Joint housing for the arm of a demolition machine, needed 750 times a year. It sits across a box arm whose two 8 mm side plates are 100 mm apart over their outer faces, and turns on a fixed 40 mm pin inside a fork 110 mm wide. Two bronze bushes, 44 mm outside and 40 mm long with 55 mm flanges 2 mm thick, go in from the ends; the flanges are to stand 0.8 mm proud as thrust faces, with shims beside them. When the arm's cylinders stall against each other the joint carries about 180 kN. Grit and water are constant, so it must take grease through an M6 nipple.

Grit, side thrust and 180 kN all meet here, so the housing's task is to hold two bushes in line and full of grease. At the worst load each bush bears 90,000 / (40 x 40) = 56 MPa.

It is turned from thick S355 tube, which welds well to the arm's plates: 66 mm outside and 44 mm bore, so 11 mm of wall. The bore is finished after welding, because the heat draws it out of round.

At 106 mm long it stands 3 mm out of each side plate, which gives the weld a shoulder, and leaves 2 mm to the fork at each end. The flanges lie in recesses 56 mm wide and 1.2 mm deep. They stand 0.8 mm proud, and shims fill the remaining 1.2 mm.

Between the bushes about 24 mm of bore stay free as a grease chamber. The radial M6 hole enters there, in the middle.

CAD program (build123d, mm):

```python
"""Main boss."""

from build123d import *

BUSHES = {30: (34, 30, 45), 40: (44, 40, 55)}  # wrapped bronze, ISO 3547: housing bore, length, flange, which is as thick as the wall
MAIN_PIN = 40
FORK_PLAY = 2
BUSH_PROUD = 0.8
FORK_GAP = 110
BOSS_LENGTH = FORK_GAP - 2 * FORK_PLAY
MAIN_BOSS_D = 66


def facing(at, normal, across=None):
    return Location(Plane(origin=at, x_dir=across, z_dir=normal) if across else Plane(origin=at, z_dir=normal))


def outline(corners):
    """A polygon; a third number rounds that corner."""
    with BuildSketch() as sketch:
        with BuildLine():
            Polyline(*[corner[:2] for corner in corners], close=True)
        make_face()
        for x, y, radius in (corner for corner in corners if len(corner) == 3):
            fillet(sketch.vertices().sort_by_distance((x, y, 0))[0], radius)
    return sketch.sketch


def turned(profile):
    with BuildPart() as part:
        with BuildSketch(Plane.XZ):
            add(outline(profile))
        revolve(axis=Axis.Z)
    return part.part


def flange_recess(d):
    """Diameter and depth of the recess for a bush's flange."""
    return BUSHES[d][2] + 1, (BUSHES[d][0] - d) / 2 - BUSH_PROUD


def bush_housing(d, pin, length):
    (recess, depth), r, end = flange_recess(pin), BUSHES[pin][0] / 2, length / 2
    half = [(r, end - depth - 1), (r + 1, end - depth), (recess / 2, end - depth), (recess / 2, end), (d / 2 - 1, end), (d / 2, end - 1)]
    return turned([(x, -z) for x, z in half[::-1]] + half)


d = MAIN_BOSS_D
pin = MAIN_PIN

with BuildPart() as part:
    add(bush_housing(d, pin, BOSS_LENGTH))
    with Locations(facing((d / 2, 0, 0), (1, 0, 0))):
        Hole(3, d / 2)  # for a grease nipple

result = part.part
```
